In a robot's dust bin, air must pass a fine filter and then enter a small fan. This part joins the two.

Datum: the fan's axis and the plane on which its scroll housing stands.
- Filter cassette 70 x 19 x 12 mm, centred 10.2 mm ahead, top 6 mm below the plane. It is pushed in from below and held there.
- Impeller inlet collar, 21 mm across, reaches 1.3 mm below the plane and turns at 13,000 rpm.
- Scroll: outer radius 23.8 growing to 27.6 mm, open to the rear; 2.5 mm sockets 38.5 mm to each side, 10 mm behind. It must be centred on the inlet.
- Bin posts: 33 mm to each side, 10 mm behind, tops 2 mm below the plane, for 2.9 mm screws.
- Room 42.9 mm each side; rear wall 26 mm behind, curved to a radius of 168 mm about a point ahead of the fan.
- 1.8 l/s, up to 500 Pa. No air may bypass the filter.
- 100,000 a year.

The filter sits almost under the fan, so one ABS moulding can be its frame, the air passage and the fan's floor.

- A 2 mm deck fills the height between posts and scroll, and the same two screws clamp all three.
- Pegs of 2.4 mm fit the scroll's sockets and centre it.
- The inlet is 22 mm across, which leaves 0.5 mm round the spinning collar, so that it does not rub. The price is leakage: with some 200 Pa across this ring of 34 mm2, 0.6 x 34 mm2 x 18 m/s = 0.37 l/s of filtered air slips back into the inlet. The impeller must move about 2.2 l/s to deliver 1.8.
- Below the deck a skirt surrounds the top 9 mm of the cassette. Its play tapers from 0.4 mm a side at the mouth to 0.3 mm at the top: card and moulding can each be 0.2 mm off size, which together takes 0.2 mm a side, so that a closer skirt would jam a large cassette.
- A ledge catches 1.5 mm of the cassette's edge, and the cassette is held up against it. Card on hard ABS does not seal, so the cassette's maker is asked for 11 mm of card with a rim of soft foam on top, 2 mm thick, which the ledge squeezes to 1 mm; together they fill the 12 mm. Card and moulding can take 0.2 mm each from this squeeze, and the play of the hatch below 0.3 mm, which leaves 1 - 0.7 = 0.3 mm.
- The ledge is so wide because a cassette 0.2 mm small in a moulding 0.2 mm large can shift 0.5 mm. A ledge of 0.9 mm would then have only 0.9 - 0.1 - 0.1 - 0.5 = 0.2 mm of foam to press on; at 1.5 mm it keeps 0.8 mm. The price is a wall 3.3 mm thick above the ledge, which cools more slowly than the deck and can leave shallow sinks.
- The filter's centre is only 10.2 mm ahead, so the rear of the inlet hangs over unfiltered space. A cup with a 1.6 mm floor closes it there, and all the air must come across from above the filter.

The model, in CadQuery:

```python
"""Fan base. The fan's axis is z, and +y is the rear; the scroll stands on the plane z = 38.
FINE_AT and FAN_SCREWS count y from the machine's middle, which lies 142 ahead of the fan's axis."""

from math import cos, radians, sin
import cadquery as cq

SIDES = (1, -1)  # left, right
DRAFT = 0.6
THIN = 2
CLOSE_BLEND = 0.7
BIG, SMALL = 2.9, 2.2  # tapping screws
CLEAR = {BIG: 3.2, SMALL: 2.5}
BODY_R = 170
BELLY = 12
BIN_TOP = 79
FINE_FILTER, FINE_AT = (70, 19, 12), (0, 131.8, 20)  # its height: 11 of card and 1 of squeezed foam
FAN_Y = 142
FAN_DECK = 38
IMPELLER_R = 21
EYE_R = 11
FAN_SCREWS = (33, 152)
FAN_PEG_X = 38.5
FAN_PEG_D = 2.4
FAN_TONGUE = 85


def polar(radius, angle, centre=(0, 0)):
    return centre[0] + radius * cos(radians(angle)), centre[1] + radius * sin(radians(angle))


def both(*points):
    """Each point on the left and on the right."""
    return [(side * x, y) for x, y in points for side in SIDES]


def level(z, x=0, y=0):
    return cq.Workplane("XY", origin=(x, y, z))


def disc(diameter, start, end, centre=(0, 0)):
    """A round block, true to size at start; its side leans in by the draft."""
    return level(start, *centre).circle(diameter / 2).extrude(end - start, taper=DRAFT)


def volute(start, end, out=0):
    """The fan's scroll about its axis, opening to the rear."""
    tongue = FAN_TONGUE - 4.5 * out

    def at(angle):
        return polar(IMPELLER_R + 1.2 + out + 3.8 * (FAN_TONGUE - angle) / (FAN_TONGUE + 180), angle)

    # the narrow half of the scroll is round, the wide half a segment, the outlet straight
    first = cq.Edge.makeThreePointArc(*[cq.Vector(*at(a)) for a in (tongue, 37.5, -35)])
    centre = first.arcCenter()
    narrow = disc(2 * first.radius(), start, end, (centre.x, centre.y))
    wide = (
        level(start)
        .moveTo(*at(-35))
        .threePointArc(at(-107.5), at(-180))
        .close()
        .extrude(end - start, taper=DRAFT)
    )
    left, right = at(-180)[0], at(tongue)[0]
    outlet = (
        level(start, (left + right) / 2, 17)
        .rect(right - left, 34)
        .extrude(end - start, taper=DRAFT)
    )
    return narrow, wide, outlet


# The screws, the pegs that centre the scroll on the base, and the bar that carries both
screws, pegs = [both((x, FAN_SCREWS[1] - FAN_Y)) for x in (FAN_SCREWS[0], FAN_PEG_X)]
(width, length, height), under = FINE_FILTER, FAN_DECK - THIN
fine_y = FINE_AT[1] - FAN_Y
fine_top = FINE_AT[2] + height
eye_floor = fine_top + 0.8


def box(gap, start, end):
    """The fine filter's outline with a gap around it, true to size at start."""
    return (
        level(start, 0, fine_y)
        .rect(width + 2 * gap, length + 2 * gap)
        .extrude(end - start, taper=DRAFT)
    )


base = box(1.9, FAN_DECK, under)
for piece in volute(FAN_DECK, under, 1.6):
    base = base.union(piece)
bar = (
    level(FAN_DECK, 0, FAN_SCREWS[1] - FAN_Y)
    .slot2D(2 * FAN_PEG_X + 7.4, 7.4)
    .extrude(under - FAN_DECK, taper=DRAFT)
)
base = base.union(bar)

# The fan's outlet ends against the bin's rear wall
base = base.intersect(disc(2 * (BODY_R + 0.49 - THIN - 0.1), BIN_TOP, BELLY, (0, -FAN_Y)))

base = (
    base.union(box(1.8, under, FINE_AT[2] + 3))
    .union(disc(2 * EYE_R + 3.2, under, fine_top - 0.8))
    .cut(box(0.43, FINE_AT[2], fine_top))  # the draft leaves a play of 0.3 at the top
    .cut(box(-1.5, fine_top, under))  # leaves the ledge that squeezes the foam
    .cut(disc(2 * EYE_R, FAN_DECK, eye_floor))
)


def edges_within(low, high, kind):
    return base.edges(cq.selectors.BoxSelector(low, high, boundingbox=True)).edges(kind).vals()


# the filter chamber's roof, the outside of the eye's boss and the eye's floor
reach = EYE_R + 2
corners = (
    edges_within(
        (-width / 2, fine_y - length / 2, under - 0.1),
        (width / 2, fine_y + length / 2, under + 0.1),
        "%LINE",
    )
    + edges_within((-reach, 0, under - 0.1), (reach, reach, under + 0.1), "not %LINE")
    + edges_within((-reach, -reach, eye_floor - 0.1), (reach, reach, eye_floor + 0.1), "not %LINE")
)
base = base.newObject(corners).fillet(CLOSE_BLEND)

base = base.cut(
    level(FAN_DECK).pushPoints(screws).circle(CLEAR[BIG] / 2).extrude(under - FAN_DECK)
)
for peg in pegs:
    base = base.union(disc(FAN_PEG_D, FAN_DECK, FAN_DECK + THIN, peg))

result = base
```
